The upper arm of a desktop robot starts here: the part straddles the shoulder servo and carries a tube. The datum is the shoulder axis, with z along the arm.

- Two servo horns face outward, 27.5 mm to each side of the middle. Each is 19.8 mm across with four M2.5 threads on a 14 mm circle, one pair along z. Only one horn drives; the other can slide 0.4 mm inward, and its screws draw it out to the cheek. An M3 screw with a 5.6 mm head goes into the middle of each horn from outside, once the part is on.
- The tube's end face is at z = 41, 23.5 mm across. It has an 8 mm pilot 1.2 mm high, four M2.5 threads on a 14 mm circle at 45°, and two 2 mm pins 17 mm apart, square to the shoulder axis.
- The arm swings 90° each way over a flat table 19 mm below the axis.
- Between the horns, the servo and its seat reach 36 mm from the axis.
- Torque: 1.04 N m in a short lift, 2.45 N m at stall.
- 2,000 a year.

One strip of 5052-H32, 1.5 mm thick, is laser cut and folded into a fork whose cheeks meet both horns.

It is 32 mm wide with rounded ends, so it passes 3 mm above the table at either end of the swing. The top's inner face is 39.5 mm from the axis. That clears the servo's seat even with the tube's screw heads inside.

Only one cheek is driven, so the top web passes the torque to the tube by twisting. The short lift gives 3 × 1,040 / (32 × 1.5²) = 43 MPa of shear. Stall gives 102 MPa, just under yield. The cheeks lean inward above z = 28, which shortens the web that twists and so stiffens it.

The pins sit in slots, 2.6 × 2.1 mm, long toward the centre: they fix the angle, and the place along the shoulder axis to 0.05 mm each way. The pilot's hole, 8.3 mm, gives the place square to that axis, to 0.15 mm. Further small holes stay free.

CAD program (FreeCAD, mm):

```python
"""Shoulder fork."""

import math
import FreeCAD as App
import Part
from FreeCAD import Vector

SHEET, BEND_R = 1.5, 1.5
M25_HOLE = 2.9
HORN_PCD, HORN_EYE, HORN_SPARE = 14, 7.5, 2
STRONG_HORN_FACE = 27.5
YOKE_W, YOKE_END, YOKE_KNEE, YOKE_TOP, YOKE_TOP_Y = 32, -14.5, 28, 41, 20
YOKE_HOLES = [(12.5, 0, 3), (7.2, 17.5, 3.2)]  # x, z, diameter; mirrored
YOKE_SLOPE_HOLE_X, SMALL_HOLE = 12.5, 2.8
PILOT_HOLE = 8.3
DOWEL_PCD = 17
DOWEL_SLOT = (2.6, 2.1)
THROUGH = 60


def on_circle(d, first=0, count=4):
    return [(d / 2 * math.cos(a), d / 2 * math.sin(a)) for a in (math.radians(first + 360 * k / count) for k in range(count))]


TUBE_SCREWS, DOWELS = on_circle(HORN_PCD, 45), on_circle(DOWEL_PCD, 0, 2)


def horn_holes():
    """Four screws on the 14 circle of a 25T disc horn, four spare holes, and room for the centre screw."""
    rows = [(0, 0, HORN_EYE)]
    rows += [(x, y, M25_HOLE) for x, y in on_circle(HORN_PCD)]
    rows += [(x, y, HORN_SPARE) for x, y in on_circle(HORN_PCD, 45)]
    return rows


def slot(x, y, z, length, width, height):
    """An upright slot along x, centred on x, y, with its foot at z."""
    r, c = width / 2, (length - width) / 2
    a, b = Vector(x - c, y - r, z), Vector(x + c, y - r, z)
    d, e = Vector(x + c, y + r, z), Vector(x - c, y + r, z)
    wire = Part.Wire([
        Part.LineSegment(a, b).toShape(),
        Part.Arc(b, Vector(x + c + r, y, z), d).toShape(),
        Part.LineSegment(d, e).toShape(),
        Part.Arc(e, Vector(x - c - r, y, z), a).toShape(),
    ])
    return Part.Face(wire).extrude(Vector(0, 0, height))


def tube_holes():
    rows = [(0, 0, PILOT_HOLE)] + [(x, y, M25_HOLE) for x, y in TUBE_SCREWS]
    slots = [slot(x, y, YOKE_TOP - 2 * SHEET, *DOWEL_SLOT, 4 * SHEET) for x, y in DOWELS]
    return holes(rows, Vector(0, 0, YOKE_TOP), Vector(0, 0, 1), 2 * SHEET) + slots


def holes(rows, origin, normal, depth):
    """Drills of the given depth to each side of a plane that holds the x direction."""
    x_dir = Vector(1, 0, 0)
    y_dir = normal.cross(x_dir)
    return [Part.makeCylinder(d / 2, 2 * depth, origin + x_dir * x + y_dir * y - normal * depth, normal) for x, y, d in rows]


def mirrored_holes(rows):
    return [(side * x, y, d) for x, y, d in rows for side in (1, -1)]


def bent_side(path, radius):
    """One side of a bent sheet, with its ends and its edges; every bend turns the same way."""
    middle = BEND_R + SHEET / 2
    normals = [Vector(0, b.z - a.z, a.y - b.y).normalize() for a, b in zip(path, path[1:])]
    start = last = path[0] - normals[0] * (radius - middle)
    edges = []
    for corner, n, m in zip(path[1:], normals, normals[1:]):
        centre = corner + (n + m) * (middle / (1 + n.dot(m)))
        p, q = centre - n * radius, centre - m * radius
        edges.append(Part.LineSegment(last, p).toShape())
        edges.append(Part.Arc(p, centre - (n + m).normalize() * radius, q).toShape())
        last = q
    end = path[-1] - normals[-1] * (radius - middle)
    edges.append(Part.LineSegment(last, end).toShape())
    return start, end, edges


def bent_strip(path):
    """The section of a bent sheet along its middle line."""
    outer_start, outer_end, outer = bent_side(path, BEND_R + SHEET)
    inner_start, inner_end, inner = bent_side(path, BEND_R)
    foot = Part.LineSegment(outer_end, inner_end).toShape()
    other_foot = Part.LineSegment(inner_start, outer_start).toShape()
    return Part.Face(Part.Wire(outer + [foot] + inner[::-1] + [other_foot]))


# the legs start a little long, and the outline rounds them off at YOKE_END
YOKE_LEG = [(STRONG_HORN_FACE + SHEET / 2, YOKE_END - SHEET), (STRONG_HORN_FACE + SHEET / 2, YOKE_KNEE), (YOKE_TOP_Y, YOKE_TOP - SHEET / 2)]
YOKE_PATH = [(-y, z) for y, z in YOKE_LEG] + YOKE_LEG[::-1]

(y0, z0), (y1, z1) = YOKE_LEG[1:]
sheet = bent_strip([Vector(-THROUGH, y, z) for y, z in YOKE_PATH]).extrude(Vector(2 * THROUGH, 0, 0))

r = YOKE_W / 2
left, right = Vector(-r, -THROUGH, YOKE_END + r), Vector(r, -THROUGH, YOKE_END + r)
top_left, top_right = Vector(-r, -THROUGH, THROUGH), Vector(r, -THROUGH, THROUGH)
outline = Part.Wire([
    Part.Arc(left, Vector(0, -THROUGH, YOKE_END), right).toShape(),
    Part.LineSegment(right, top_right).toShape(),
    Part.LineSegment(top_right, top_left).toShape(),
    Part.LineSegment(top_left, left).toShape(),
])
part = sheet.common(Part.Face(outline).extrude(Vector(0, 2 * THROUGH, 0)))

part = part.cut(holes(horn_holes() + mirrored_holes(YOKE_HOLES), Vector(0, 0, 0), Vector(0, -1, 0), THROUGH))
part = part.cut(tube_holes())
for side in (1, -1):
    middle = Vector(0, side * (y0 + y1) / 2, (z0 + z1) / 2)
    normal = Vector(0, side * (z1 - z0), y0 - y1).normalize()
    part = part.cut(holes(mirrored_holes([(YOKE_SLOPE_HOLE_X, 0, SMALL_HOLE)]), middle, normal, SHEET))

result = part
Part.show(result)
```
